In the side of a robot's wrist, one spur gear drives another through an idler, which is your part. Both neighbours are module 2 with a 20° pressure angle: 24 teeth at x = 0 and 30 teeth at x = 112 mm. The idler turns about x = 53.

Heights count from the face of the body behind the gears. The neighbours' teeth stand from 4 to 19 mm. The idler runs on a fixed pin with a bought ball bearing, 15 × 35 × 11, from 5 to 16 mm. The pin's collar behind it is 21 across. A cover closes the space at 25 mm.

Each mesh loads the teeth with 490 N at peak, and the direction reverses with every move. Speed is up to 1,830 rpm, in grease. The bearing has to stay in the gear when the gear is pulled off its pin. 200 robots a year, one in each.

The centres leave a pitch radius of 53 − 24 = 29 mm, so the gear has 29 teeth. An idler's teeth bend both ways in every turn, so it is hobbed in 16MnCr5 and case-hardened, with a tough core under the hard flanks.

It is 17 mm wide, 1 mm more than its neighbours on each side, so small errors in height do not narrow the contact.

The outer ring of the bearing turns against its load: the two meshes push the same way, about 980 N together. That ring is therefore pressed in, and its seat is ground to 34.993 mm after hardening. A lip with a 30 mm hole backs it on one side and clears the pin's collar. A circlip in a 37 mm groove holds the other side, so gear and bearing come off together. Between that groove and the tooth roots, 8 mm of steel remains.

The model, in build123d:

```python
"""Idler gear. Its bearing is pressed in against a lip, under a circlip.

Z is the gear's own axis, and the face behind the gears lies at z = 110.
"""

import math
from types import SimpleNamespace as Sizes
from typing import NamedTuple
from build123d import *

EDGE = 0.5


class Bearing(NamedTuple):
    name: str
    bore: int
    outside: int
    width: int

    @property
    def journal(self):
        """Within k5 to m5."""
        return round(self.bore * 1.0003, 3)

    @property
    def seat(self):
        """Within M6 to N6."""
        return round(self.outside * 0.9998, 3)

    @property
    def sliding_seat(self):
        """Within H7: the outer ring slides in, so that no press goes through the balls."""
        return self.outside + 0.015


class Clip(NamedTuple):
    """An internal circlip, DIN 472, and its groove."""
    bore: int
    thick: float
    groove: int
    width: float


class Gear(NamedTuple):
    module: float
    teeth: int
    width: int

    @property
    def radius(self):
        return self.module * self.teeth / 2

    @property
    def outside(self):
        return self.module * (self.teeth + 2)


def even(count, start=0):
    return [start + 360 * k / count for k in range(count)]


IDLER_GEAR = Gear(2, 29, 17)
SIDE_GEAR_Y = 114
IDLER_BEARING_Y = 115
IDLER_BEARING = Bearing("6202", 15, 35, 11)
CLIP = Clip(35, 1.5, 37, 1.6)


def polar(radius, angle):
    return radius * math.cos(math.radians(angle)), radius * math.sin(math.radians(angle))


ORIGIN = Location()


def slab(sketch, start, end):
    return Pos(0, 0, start) * Solid.extrude(sketch.faces()[0], (0, 0, end - start))


def spun(points, radius=0):
    """A body of revolution about Z through (radius, z); corners off the axis may be rounded."""
    with BuildPart() as body:
        with BuildSketch(Plane.XZ) as section:
            Polygon(*points, align=None)
            if radius:
                fillet([corner for corner in section.vertices() if corner.X > 0], radius)
        revolve(axis=Axis.Z)
    return body.part


def rod(d, start, end):
    return Solid.make_cylinder(d / 2, abs(end - start), Plane((0, 0, min(start, end))))


FEATURES = []


def note(kind, spots, **sizes):
    FEATURES.extend(Sizes(kind=kind, at=spot, **sizes) for spot in spots)


def sink(spots, cutter):
    with Locations(*spots):
        add(cutter, mode=Mode.SUBTRACT)


def turned(start, outside, inside=()):
    """A turned body from z = start, in steps of (diameter, end) outside and inside; outer corners are chamfered."""
    def side(steps):
        ends = [start, *(end for _, end in steps)]
        return [(d / 2, z) for (d, _), pair in zip(steps, zip(ends, ends[1:])) for z in pair]

    corners = side(outside) + side(inside or [(0, outside[-1][1])])[::-1]
    points = []
    for before, corner, after in zip(corners[-1:] + corners, corners, corners[1:] + corners[:1]):
        into, out = Vector(corner) - Vector(before), Vector(after) - Vector(corner)
        if corner[0] > 0 and into.cross(out).Z > 0 and min(into.length, out.length) > 2 * EDGE:
            points += [tuple(Vector(corner) + way.normalized() * EDGE)[:2] for way in (-into, out)]
        else:
            points.append(corner)
    note("turn", [ORIGIN], points=points)
    add(spun(points))


def clip_groove(clip, start):
    note("clip groove", [ORIGIN], bore=clip.bore, d=clip.groove, start=start, width=clip.width)
    sink([ORIGIN], rod(clip.groove, start, start + clip.width))


BACKLASH = 0.12
PRESSURE_ANGLE = math.radians(20)


def half_tooth(module, radius, at):
    """Half the angle of an involute tooth at a radius, on a wheel of that pitch radius."""
    def involute(angle):
        return math.tan(angle) - angle
    base = radius * math.cos(PRESSURE_ANGLE)
    return math.degrees((math.pi * module / 2 - BACKLASH) / (2 * radius) + involute(PRESSURE_ANGLE) - involute(math.acos(min(base / at, 1))))


def hobbed(gear, start):
    """Involute teeth, with a tooth on the +X side."""
    note("hob", [ORIGIN], gear=gear, start=start)
    radii = [gear.radius + gear.module * k for k in (-1.25, -0.9, -0.5, 0, 0.5, 1.1)]
    flank = [(r, 180 / gear.teeth - half_tooth(gear.module, gear.radius, r)) for r in radii]
    with BuildSketch() as gap:
        with BuildLine():
            left, right = (Spline(*(polar(r, way * angle) for r, angle in flank)) for way in (1, -1))
            Line(left @ 0, right @ 0)
            Line(left @ 1, right @ 1)
        make_face()
    sink([Rot(0, 0, angle) for angle in even(gear.teeth, 180 / gear.teeth)], slab(gap.sketch, start, start + gear.width))


IDLER_CLIP_Y = IDLER_BEARING_Y + IDLER_BEARING.width

gear, start = IDLER_GEAR, SIDE_GEAR_Y - 1
with BuildPart() as wheel:
    turned(start, [(gear.outside, start + gear.width)], [(IDLER_BEARING.outside - 5, IDLER_BEARING_Y), (IDLER_BEARING.seat, start + gear.width)])
    clip_groove(CLIP, IDLER_CLIP_Y)
    hobbed(gear, start)

result = wheel.part
```
